At the top of a belt drive an idler pulley has to hang from a plate, and by its hanging set the belt's tension.

Datum is the pulley's axis, which is level. The pulley is 66 mm across its flanges, turns on a sleeve 29.9 mm long with a 10 mm bore, and its belt runs straight down on both sides. The plate's underside is 115 mm above the axis. Two M6 screws come down through it, 22 mm apart, square to the pulley's axis and centred over it. Turning both stretches the belt.

The belt pulls down with 800 N at rest, and with 1,500 N at the drive's peak. Below the axis 60 mm are free, since the driven ram comes up close. The air is dry. We build 25 a year.

The pulley needs two cheeks and a roof, which a slice of rectangular hollow section has already. I saw 40 mm off a tube of 120 x 40 x 5 in S235. Its inside is nominally 30 mm wide, 0.1 mm more than the 29.9 mm sleeve. But rolled tube may be 0.5 mm off outside and 10% off in each wall, so the inside can be anything from 28.5 to 31.5 mm, and sawing alone doesn't make the sleeve fit. Where the tube is narrow, the cheeks must be milled inside to 30 mm; where it is wide, shim rings beside the sleeve must fill the gap to 0.1 mm. Then an M10 screw through 10.2 mm holes clamps it.

The holes lie 12 mm below the tube's middle. That leaves 10 mm under the flanges and 34 mm above them, where the ends of the adjusting screws can come through. The tube ends 48 mm below the axis, clear of the ram.

The roof takes the two M6 threads, with five turns each. With 1,500 N in the middle of a 35 mm span, and 28 mm of width left beside the holes, it sees about 110 MPa.

A welded or bent bracket would need a jig to keep its cheeks parallel. The part is zinc-plated after tapping.

The model, in build123d:

```python
"""Idler stirrup. The origin is the tube's middle, 12 mm above the pulley's axis, which runs along y; z is up."""

import math
from typing import NamedTuple
from build123d import *

STIRRUP, STIRRUP_WALL, STIRRUP_R, STIRRUP_RISE, STIRRUP_SCREWS = (40, 40, 120), 5, 7.5, 12, 22
DOWN = (0, 0, -1)
FORE = (0, -1, 0)
UNDER = (Align.CENTER, Align.CENTER, Align.MAX)
COARSE = {3: 0.5, 4: 0.7, 5: 0.8, 6: 1, 8: 1.25, 10: 1.5, 12: 1.75, 24: 3}
POINT = math.tan(math.radians(31))  # height of a drill's point, by its radius


def row(pitch, count, mid=0):
    return [mid + (k - (count - 1) / 2) * pitch for k in range(count)]


class Bore(NamedTuple):
    """A drilled hole; with a pitch it is tapped."""
    at: tuple
    along: tuple
    d: float
    depth: float
    pitch: float = 0
    blind: bool = False


def drilled(d, spots, depth, along=DOWN, blind=False):
    return [Bore(p, along, d, depth, 0, blind) for p in spots]


def tapped(size, spots, depth, along=DOWN, blind=False, pitch=0):
    return [Bore(p, along, size, depth, pitch or COARSE[size], blind) for p in spots]


def core_of(hole):
    """Diameter and full depth of the drill that goes before the tap."""
    return round((hole.d - hole.pitch) * 10 + 0.01) / 10, hole.depth + 2 * hole.pitch


def cut_holes(holes):
    """Sinks the holes into the part that is being built."""
    for kind in dict.fromkeys(h[1:] for h in holes):
        same = [h for h in holes if h[1:] == kind]
        h = same[0]
        mouths = [Plane(s.at, z_dir=-Vector(h.along)) for s in same]
        with Locations(*mouths):
            Cylinder(h.d / 2, h.depth, align=UNDER, mode=Mode.SUBTRACT)
        if h.blind:
            d, depth = core_of(h) if h.pitch else (h.d, h.depth)
            with Locations(*mouths):
                Cylinder(d / 2, depth, align=UNDER, mode=Mode.SUBTRACT)
            with Locations(*[m.offset(-depth) for m in mouths]):
                Cone(0, d / 2, d / 2 * POINT, align=UNDER, mode=Mode.SUBTRACT)


STIRRUP_HOLES = (drilled(10.2, [(0, STIRRUP[1] / 2, -STIRRUP_RISE)], STIRRUP[1], FORE)
                 + tapped(6, [(x, 0, STIRRUP[2] / 2) for x in row(STIRRUP_SCREWS, 2)], STIRRUP_WALL))

with BuildPart() as stirrup:
    with BuildSketch(Plane.YZ):
        RectangleRounded(*STIRRUP[1:], STIRRUP_R)
        RectangleRounded(*[side - 2 * STIRRUP_WALL for side in STIRRUP[1:]], STIRRUP_R - STIRRUP_WALL, mode=Mode.SUBTRACT)
    extrude(amount=STIRRUP[0] / 2, both=True)
    cut_holes(STIRRUP_HOLES)

result = stirrup.part
```
